Inside a skate's battery box, one part holds the right-hand electrics, stops the battery's end and anchors its strap. Datum: x from the box's centreline, to the right as seen from in front of the box, y forward from the motor driver's middle, z from the floor.
- Battery: 37 kg, end face at x = 240, 130 mm high, y = −91 to 139. Leave 3 mm.
- Box side wall at x = 304; lid at z = 135, sloping down at 37° from y = 127 forward.
- Floor threads M5 at x = 261, y = −81 and 68.
- A castor recess with its screws rises to z = 27.3 from y = 93 forward.
- Motor driver: four M4 on 128 × 50 mm, centre z = 43. Its heat must be spread.
- Converter: two M4, 52 mm apart, centre y = −30, z = 97.
- Circuit board: four M3 pillars on 48 × 62 mm, centre y = 113, z = 70.
- Strap: two M5 screws, 26 mm apart, at x = 267, y = 0, landing at z = 120.
- Everything is wired on the bench first.

Heat and bench wiring both point to one flat plate that carries everything and drops in as a unit. I use 3 mm aluminium 5052-H32: it conducts well and takes a 4 mm inside bend.

The plate stands at x = 243, which gives the battery its 3 mm. A foot, 180 mm long, is folded outward along the floor and held by two screws. It ends 3 mm short of the castor recess. From there the plate runs on as a nose with its lower edge at z = 30, clear of the castor screws, and carries the circuit board.

A 48 mm wide tab is folded outward at the top, its face at z = 120, for the strap. The strap's pull goes down through the plate into the foot.

Studs, pillars and strap nuts are pressed into round holes, so each unit goes on from the outer side and the battery side stays nearly flush.

The model, in FreeCAD:

```python
"""Right carrier. Here forward is -y, the motor driver's middle is at y = -375, and the box's floor at z = 46."""

import math

import FreeCAD as App
import Part
from FreeCAD import Vector

CLEAR = {3: 3.4, 4: 4.5, 5: 5.5, 6: 6.6, 8: 9, 10: 11}  # ISO 273 medium
SHEET = 2
TRAY_Z = 44
FLOOR_TOP = TRAY_Z + SHEET
BATTERY, BATTERY_PLAY = (480, 230, 130), (3, 2)  # free on each side of the pack; the strap's pad holds it
CARRIER_T, CARRIER_R, CARRIER_X, CARRIER_REACH = 3, 4, BATTERY[0] / 2 + BATTERY_PLAY[0], 276
CARRIER_Y, CARRIER_NOSE, CARRIER_NOSE_Z, CARRIER_TOP = (-285, -465), -520, (76, 156), 166
CARRIER_SCREW_X, CARRIER_SCREW_Y = 261, (-294, -443)
STRAP_Y = -375
STRAP_W = 48
STRAP_SCREW_X = 267
STRAP_SCREWS = 26
DRIVER_Y = -375
DRIVER_Z = 89
DRIVER_HOLES = (128, 50)
EAR_SPAN = 52
CONVERTER_Y = -345
CONVERTER_Z = 143
BOARD_HOLES = (48, 62)
BOARD_Y = -488
BOARD_Z = 116
CLINCH = {3: (4.2, 6.3, 1.5), 4: (5.4, 7.9, 2), 5: (6.4, 8.7, 2)}  # shank, body, height


def folded(points, t, r):
    """The section of sheet with one square bend: its outer face runs through the three points, and the bend has the inner radius r."""
    a, b, c = points
    u, v = (a - b).normalize(), (c - b).normalize()
    outer = r + t
    centre = b + (u + v) * outer
    middle = (u + v) * (-1 / math.sqrt(2))
    a_outer, c_outer = b + u * outer, b + v * outer
    a_inner, c_inner = a_outer + v * t, c_outer + u * t
    return Part.Face(Part.Wire([
        Part.LineSegment(a, a_outer).toShape(),
        Part.Arc(a_outer, centre + middle * outer, c_outer).toShape(),
        Part.LineSegment(c_outer, c).toShape(),
        Part.LineSegment(c, c + u * t).toShape(),
        Part.LineSegment(c + u * t, c_inner).toShape(),
        Part.Arc(c_inner, centre + middle * r, a_inner).toShape(),
        Part.LineSegment(a_inner, a + v * t).toShape(),
        Part.LineSegment(a + v * t, a).toShape(),
    ]))


def pair(span, middle=0):
    return (middle - span / 2, middle + span / 2)


DRIVER_STUDS = [(y, z) for y in pair(DRIVER_HOLES[0], DRIVER_Y) for z in pair(DRIVER_HOLES[1], DRIVER_Z)]
CARRIER_STUDS = DRIVER_STUDS + [(y, CONVERTER_Z) for y in pair(EAR_SPAN, CONVERTER_Y)]
BOARD_POSTS = [(y, z) for y in pair(BOARD_HOLES[0], BOARD_Y) for z in pair(BOARD_HOLES[1], BOARD_Z)]
STRAP_HOLES = [(STRAP_SCREW_X, y) for y in pair(STRAP_SCREWS, STRAP_Y)]

foot, shoulder = FLOOR_TOP + 15, CARRIER_NOSE_Z[1] - 2

flanges = []
for (y0, y1), line in ((CARRIER_Y, [(CARRIER_X, foot), (CARRIER_X, FLOOR_TOP), (CARRIER_REACH, FLOOR_TOP)]),
                       (pair(STRAP_W, STRAP_Y), [(CARRIER_REACH, CARRIER_TOP), (CARRIER_X, CARRIER_TOP), (CARRIER_X, shoulder)])):
    section = folded([Vector(x, y0, z) for x, z in line], CARRIER_T, CARRIER_R)
    flanges.append(section.extrude(Vector(0, y1 - y0, 0)))

outline = [(CARRIER_Y[0], foot), (CARRIER_Y[0], CARRIER_NOSE_Z[1]), (CARRIER_NOSE, CARRIER_NOSE_Z[1]), (CARRIER_NOSE, CARRIER_NOSE_Z[0]),
           (CARRIER_Y[1], CARRIER_NOSE_Z[0]), (CARRIER_Y[1], foot)]
web = Part.Face(Part.makePolygon([Vector(CARRIER_X, y, z) for y, z in outline + outline[:1]]))
plate = web.extrude(Vector(CARRIER_T, 0, 0)).multiFuse(flanges).removeSplitter()

holes = [Part.makeCylinder(4 / 2, CARRIER_T, Vector(CARRIER_X, y, z), Vector(1, 0, 0)) for y, z in CARRIER_STUDS]
holes += [Part.makeCylinder(CLINCH[3][0] / 2, CARRIER_T, Vector(CARRIER_X, y, z), Vector(1, 0, 0)) for y, z in BOARD_POSTS]
holes += [Part.makeCylinder(CLEAR[5] / 2, CARRIER_T, Vector(CARRIER_SCREW_X, y, FLOOR_TOP)) for y in CARRIER_SCREW_Y]
holes += [Part.makeCylinder(CLINCH[5][0] / 2, CARRIER_T, Vector(x, y, CARRIER_TOP - CARRIER_T)) for x, y in STRAP_HOLES]

result = plate.cut(holes)
Part.show(result)
```
